Two of the arm's joints need a lid at the rear that keeps 300 m of sea out: 3.02 MPa outside, dry inside.

The housing's mouth is the datum. Its bore is 95 mm and its outside 124 mm. It has seven M5 threads on a 108 mm circle at 45° steps; a fitting in the wall takes the eighth place. On the axis, an encoder stands 3 mm out of the mouth. A ring-shaped circuit board of 85 mm diameter lies 8 mm inside it.

The lid goes on last, after the wires have been plugged on, and comes off for service. Plan for 24 a year.

Pressure pushes this lid onto its seat, so the screws only hold it in air. The plate and the seal decide the shape. It is turned from 6061-T6, and the holes follow.

A spigot 9 mm long enters the bore with 0.03 mm of play on the radius. It carries one O-ring of 2 mm cord, squeezed by 20%. Its wall is 4 mm, which leaves about 1 mm round the circuit board.

The rim is 10 mm thick. Inside the spigot the floor is hollowed by 4 mm, so it clears the encoder by 1 mm and is 6 mm thick. At 3.02 MPa over a radius of 43.5 mm, that floor sees 119 MPa if its edge is held stiffly and 198 if it is free. The truth lies between, and the metal yields at 240. The seven holes are 5.5 mm wide and leave out the fitting's place.

With a plain rim, nothing would get the lid off: it is flush with the housing, and the O-ring grips the bore. So the rim has two M5 threads right through, on the 108 mm circle at 67.5° and 247.5° from the fitting. Two spare M5 x 20 screws in them push on the housing's face and lift the lid.

If the sea has leaked in at depth, up to 3.02 MPa can stay behind the lid, and pushes it out with 21 kN. So its seven M5 x 20 screws are first backed off by 6 mm, a quarter turn each at a time, and left in. Pressure drives the lid out against their heads; if it sticks, the two spare screws push it there before the next round, so it never has more than 0.2 mm to jump. Larger steps are dangerous: the last screw of a round can be left with all 21 kN, and a stainless M5 breaks at about 10. In a quarter turn it stretches by 0.2 mm at most before the others bear again. If the lid came out under pressure, all seven screws are replaced. The O-ring then leaves the bore, and the pressure goes, while 4 mm of thread still holds each screw. Only then do they come out.

CAD program (build123d, mm):

```python
"""Joint cap. z runs out of the housing along its axis: the housing's mouth is at z = 124, and the fitting in its wall lies toward +x."""

import math
from dataclasses import dataclass
from build123d import *

def sin(degrees):
    return math.sin(math.radians(degrees))


def cos(degrees):
    return math.cos(math.radians(degrees))


def polar(radius, degrees, centre=(0, 0)):
    return centre[0] + radius * cos(degrees), centre[1] + radius * sin(degrees)


UP = (0, 0, 1)
CLEAR = {2: 2.4, 2.5: 2.9, 3: 3.4, 4: 4.5, 5: 5.5, 6: 6.6, 8: 9, 10: 11}
LEAD_IN = 0.5
SLIP = 0.03  # a spigot's radius under its bore's
SQUEEZE = 0.8  # depth of an O-ring's gland, in cords


@dataclass(frozen=True)
class Joint:
    name: str
    outer: float
    bore: float
    rim_bolts: float  # radius of the cap's and the mount's screws
    rim_screw: int
    shaft: float
    seal: tuple  # outside radius, width
    pilot: float
    link_pilot: float
    link_bolts: tuple  # count, radius
    link_screw: int
    link_dowels: tuple  # count, size, length
    split: float  # where the cross roller's rings meet
    spigot: float
    ring_bolts: tuple
    flex_bolts: tuple
    flex_screw: int  # as many dowels of this size stand between the screws
    flex_dowel: float  # length
    flex_pilot: float
    cup: float
    stack_bolts: tuple
    stack_dowel: tuple  # size, length
    screw: int  # of ring and stack
    stator: float
    air_gap: float
    bearing: str
    brake: tuple  # radii of case, disc and screws
    brake_screw: float
    slot: tuple  # for the wires, in the motor plate: floor's radius, width
    nose: float  # the stations along z
    gland: float
    face: float
    wall: float
    roller: float
    spline: float
    frame: float
    plate: float
    back: float
    mouth: float
    end: float
    port: float

    @property
    def core(self):
        """The motor frame's radius: the leads run outside it."""
        return self.bore - 2.2

    @property
    def tail(self):
        """The motor's rear bearing."""
        return self.plate - 2.5

    @property
    def brake_seat(self):
        return self.plate + 4

    @property
    def encoder(self):
        return self.brake_seat + BRAKE_H


BRAKE_H = 14
BIG = Joint(
    "Big", outer=62, bore=47.5, rim_bolts=54, rim_screw=5, shaft=27.5, seal=(34, 7), pilot=38, link_pilot=12, link_bolts=(6, 20), link_screw=6, link_dowels=(3, 8, 20),
    split=32, spigot=17.5, ring_bolts=(12, 23.2), flex_bolts=(6, 13.5), flex_screw=5, flex_dowel=14, flex_pilot=8, cup=31, stack_bolts=(12, 41.5), stack_dowel=(5, 50), screw=4,
    stator=38, air_gap=24, bearing="6802", brake=(28, 21, 25), brake_screw=3, slot=(31, 10),
    nose=3, gland=8, face=14, wall=28, roller=43, spline=63, frame=73, plate=102, back=110, mouth=124, end=134, port=108,
)
CAP_SPIGOT_LENGTH = 9
ENCODER_H = 7
CAP_FLOOR = BIG.encoder + ENCODER_H + 1


def arc(a, b, radius):
    """The short arc from a to b; it turns left if the radius is positive."""
    chord = b - a
    sag = abs(radius) - math.sqrt(max(radius**2 - chord.length**2 / 4, 0))
    return Edge.make_three_point_arc(a, (a + b) / 2 + Vector(chord.Y, -chord.X).normalized() * math.copysign(sag, radius), b)


def outline(points, plane=Plane.XY):
    """A face through points (u, v); (u, v, radius) is reached on an arc."""
    edges = []
    for a, b in zip(points[-1:] + points[:-1], points):
        p, q = Vector(*a[:2]), Vector(*b[:2])
        if (q - p).length > 1e-6:
            edges.append(arc(p, q, b[2]) if len(b) > 2 else Edge.make_line(p, q))
    face = Face(Wire(edges))
    return plane * (face if face.normal_at().Z > 0 else -face)


class Sharp(tuple):
    """A corner that gets no lead-in."""


def turned(points, lead_in=LEAD_IN):
    """The half section (r, z) of a turned piece, with a lead-in on each square outside corner."""
    ring = list(zip(points[-1:] + points[:-1], points, points[1:] + points[:1]))
    hand = math.copysign(1, sum(a[0] * b[1] - b[0] * a[1] for a, b, _ in ring))
    broken = []
    for before, corner, after in ring:
        c = Vector(*corner[:2])
        a, b = Vector(*before[:2]) - c, Vector(*after[:2]) - c
        square = len(corner) == len(after) == 2 and abs(a.dot(b)) < 1e-6 and hand * b.cross(a).Z > 0
        if lead_in and square and corner[0] > 0 and not isinstance(corner, Sharp) and min(a.length, b.length) >= 2.9 * lead_in:
            broken += [tuple(c + way.normalized() * lead_in)[:2] for way in (a, b)]
        else:
            broken.append(corner)
    return outline(broken, Plane.XZ)


def sleeve(inner, outer, low, high, lead_in=LEAD_IN):
    return turned([(inner, low), (outer, low), (outer, high), (inner, high)], lead_in)


def spot(point, way=UP, across=None):
    """A place on a face: its z points out of the work."""
    return Plane(tuple(point), x_dir=across and tuple(across), z_dir=tuple(way)).location


def spots(points, z=0, way=UP):
    return [spot((*p, z), way) for p in points]


def bolt_circle(count, radius, z, way=UP, first=0):
    return spots([polar(radius, first + 360 * k / count) for k in range(count)], z, way)


def cut(places, profile):
    tool = Solid.revolve(outline(profile, Plane.XZ), 360, Axis.Z)
    add([place * tool for place in places], mode=Mode.SUBTRACT)


def drill(places, diameter, depth, above=0):
    cut(places, [(0, above), (diameter / 2, above), (diameter / 2, -depth), (0, -depth)])


def gland(bore, z, cord):
    """The groove of an O-ring on a spigot that slips into a bore of this radius."""
    revolve(sleeve(bore - SQUEEZE * cord, bore + 0.1, z - 0.68 * cord, z + 0.68 * cord, 0), Axis.Z, mode=Mode.SUBTRACT)


def cap_screws(j, z, way=UP):
    return bolt_circle(8 if j is BIG else 4, j.rim_bolts, z, way, 0 if j is BIG else 45)


def cap_inside(j, floor):
    spigot, tip = j.bore - SLIP, j.mouth - CAP_SPIGOT_LENGTH
    return [(0, floor), (spigot - 4, floor), (spigot - 4, tip), (spigot, tip), (spigot, j.mouth)]


def cap_gland(j):
    gland(j.bore, j.mouth - CAP_SPIGOT_LENGTH / 2 - 0.5, 2)


j = BIG
with BuildPart() as cap:
    revolve(turned(cap_inside(j, CAP_FLOOR) + [(j.outer, j.mouth), (j.outer, j.end), (0, j.end)]), Axis.Z)
    cap_gland(j)
    drill(cap_screws(j, j.end)[1:], CLEAR[5], j.end - j.mouth)
    drill(bolt_circle(2, j.rim_bolts, j.end, UP, 67.5), j.rim_screw, j.end - j.mouth)  # M5 threads, for the two screws that push the lid off

result = cap.part
```
